Please design the top board of a freestanding bedroom dresser. Measure from the case's centreline and from its rear plane, which stands against the wall.

The board lies on a frame of mouldings whose outer edges are at ±831 mm and 472 mm forward; each is 70 mm wide. At the rear it lies on a cleat 1521 mm long, from 12 to 52 mm forward. Front moulding and cleat have 4.5 mm holes from below at ±230 and ±690 mm, 417 and 34 mm forward. Beneath this board the stack of moulding or cleat and case rail is 39 mm thick.

It carries 50 kg anywhere and is seen and touched from above. The room is heated, with seasonal humidity. Its edges should stand slightly proud of the mouldings, but not behind the rear plane. We need 1,000 a year.

A board this wide, fixed all round, must not swell across its width, so it is painted MDF and not solid wood. It is sawn oversize, then trimmed and rounded on the router.

At 1670 × 476 mm it stands 4 mm past the mouldings at the front and ends, and is flush at the rear. The thickness is 18 mm. Between front moulding and cleat it spans 350 mm. With 500 N shared by a 400 mm strip it sags about 500 × 350³/(48 × 3000 × 194,400) = 0.8 mm.

Glue on the mouldings and cleat does most of the holding. Eight screws, 4 × 50 mm, come up through the 39 mm stack and bite 11 mm. Their pilot holes are 2.8 mm wide and 12 mm deep, so 6 mm stays closed above them. The corners have a 3 mm radius and the upper edge 2 mm, for hands and for paint.

The part in CadQuery (millimetres):

```python
"""Top. y = 0 is the board's middle, 238 mm forward of the rear plane; its front is toward -y and its underside on z = 0."""

import cadquery as cq

WIDTH = 1670
DEPTH = 476
SIDES = (-1, 1)  # left and right, or front and rear
TOP_T, OVERHANG, TOP_CORNER, TOP_EDGE = 18, 25, 3, 2
HALF_D = (DEPTH - OVERHANG) / 2
TOP_SCREW_X, TOP_SCREW_Y = (-690, -230, 230, 690), 22  # y from a rail's outer face
SETBACK = 12
RAIL_Y = HALF_D - SETBACK  # outer faces of the rails
TOP_PILOT = 2.8

top = (
    cq.Workplane("XY")
    .box(WIDTH, DEPTH, TOP_T, centered=(True, True, False))
    .edges("|Z")
    .fillet(TOP_CORNER)
    .faces(">Z")
    .edges()
    .fillet(TOP_EDGE)
)
pilots = (
    cq.Workplane("XY")
    .pushPoints([(x, s * (RAIL_Y - TOP_SCREW_Y) + OVERHANG / 2) for x in TOP_SCREW_X for s in SIDES])
    .circle(TOP_PILOT / 2)
    .extrude(12)
)

result = top.cut(pilots)
```
